Farmers change spray tips in the field with gloves on. The cap that holds the tip must come off without a tool and seal again every time.

Datum: the lower end of the nozzle's stem, measured downward. The stem has an M18 x 1.5 outside thread that runs 11 mm up from its end. A shoulder 21 mm across lies 14 mm up. Under the stem's end come a rubber seal, a strainer's flange, a second seal and the tip's flange, 7.2 mm in all when squeezed. The seals are 16 mm across and the tip's flange 15 mm. Below its flange the tip is 12 mm across and 13.5 mm long, and its mouth must stand free of the cap.

Pressure is up to 6 bar. Pesticides and fertiliser wet every surface. We need 800 a year.

At 6 bar the 16 mm seals push the cap down with 121 N. About 10 mm of engaged M18 thread takes that at roughly 0.5 MPa, so plastic is strong enough and grip decides the outside. I turn the cap from acetal, which runs smoothly on a metal thread and takes up little water.

Inside, the thread is 12.5 mm long and ends in a relief groove. Below that the bore is 16.5 mm, so the seals drop in through the thread. The floor for the tip's flange lies 20.2 mm from the cap's top. With the stack squeezed to 7.2 mm, the top stops 1 mm short of the stem's shoulder, so the seals and not the shoulder take the force.

The tip passes through a 12.5 mm hole, and its mouth stands 2.7 mm below the cap.

The body is 30 mm across and 31 mm high, with a 34 mm ring at the top. A 48 mm disc at the foot gives gloved fingers more leverage. A smooth round disc would leave a wet glove only friction to turn it by, and the glove slips. So the disc's rim has eight notches, 10 mm wide and 4 mm deep, milled through its 3 mm; that leaves 40 mm across between opposite notches. Their corners are rounded to 1.2 mm, and the disc's upper and lower edges to 0.5 mm, to spare the gloves.

The part in CadQuery (millimetres):

```python
"""Nozzle cap. z points up from the cap's top, which lies 13 mm above the stem's lower end.

STEM_THREAD_AT, STEM_L and NOZZLE_CAP_AT count down from the stem's upper end.
"""

import cadquery as cq

STEM_THREAD_AT = 100
STEM_L = 114
STEM_THREAD_D = 18
STEM_PITCH = 1.5
NOZZLE_CAP_D, NOZZLE_GRIP_D, NOZZLE_GRIP_H, NOZZLE_CAP_H, NOZZLE_DISC_D, NOZZLE_DISC_T = 30, 34, 5, 31, 48, 3
NOZZLE_CAP_AT = STEM_THREAD_AT + 1
TIP_HOLE = 12.5
TIP_FLANGE_T = 2.5
STRAINER_FLANGE_T = 1.5
TIP_SEAL_FITTED = 1.6
NOZZLE_SEAT = STEM_L + STRAINER_FLANGE_T + 2 * TIP_SEAL_FITTED + TIP_FLANGE_T - NOZZLE_CAP_AT
NOZZLE_THREAD_L, NOZZLE_RELIEF_D, NOZZLE_RELIEF_W = 12.5, 18.4, 6
NOTCHES, NOTCH_W, NOTCH_DEPTH, NOTCH_CORNER, NOTCH_EDGE = 8, 10, 4, 1.2, 0.5  # in the disc's rim, for wet gloves


def spun(*profile):
    """A body of revolution about z from (diameter, z) corners."""
    return (
        cq.Workplane("XZ")
        .polyline([(d / 2, z) for d, z in profile])
        .close()
        .revolve(360, (0, 0), (0, 1))
    )


relief, core = -NOZZLE_THREAD_L - NOZZLE_RELIEF_W, STEM_THREAD_D - STEM_PITCH
disc = (
    cq.Workplane("XY", origin=(0, 0, -NOZZLE_CAP_H))
    .circle(NOZZLE_DISC_D / 2)
    .extrude(NOZZLE_DISC_T)
    .polarArray(NOZZLE_DISC_D / 2, 0, 360, NOTCHES)
    .rect(2 * NOTCH_DEPTH, NOTCH_W)
    .cutBlind(NOZZLE_DISC_T)
    .edges("|Z")
    .fillet(NOTCH_CORNER)
    .faces("<Z or >Z")
    .edges()
    .fillet(NOTCH_EDGE)
)
body = spun((0, 0), (NOZZLE_GRIP_D - 1, 0), (NOZZLE_GRIP_D, -0.5), (NOZZLE_GRIP_D, -NOZZLE_GRIP_H), (NOZZLE_CAP_D, -NOZZLE_GRIP_H),
            (NOZZLE_CAP_D, -NOZZLE_CAP_H), (0, -NOZZLE_CAP_H))
bore = spun((0, 0), (STEM_THREAD_D, 0), (STEM_THREAD_D, -NOZZLE_THREAD_L), (NOZZLE_RELIEF_D, -NOZZLE_THREAD_L), (NOZZLE_RELIEF_D, relief), (core, relief),
            (core, -NOZZLE_SEAT), (TIP_HOLE, -NOZZLE_SEAT), (TIP_HOLE, -NOZZLE_CAP_H), (0, -NOZZLE_CAP_H))

result = disc.union(body).cut(bore)
```
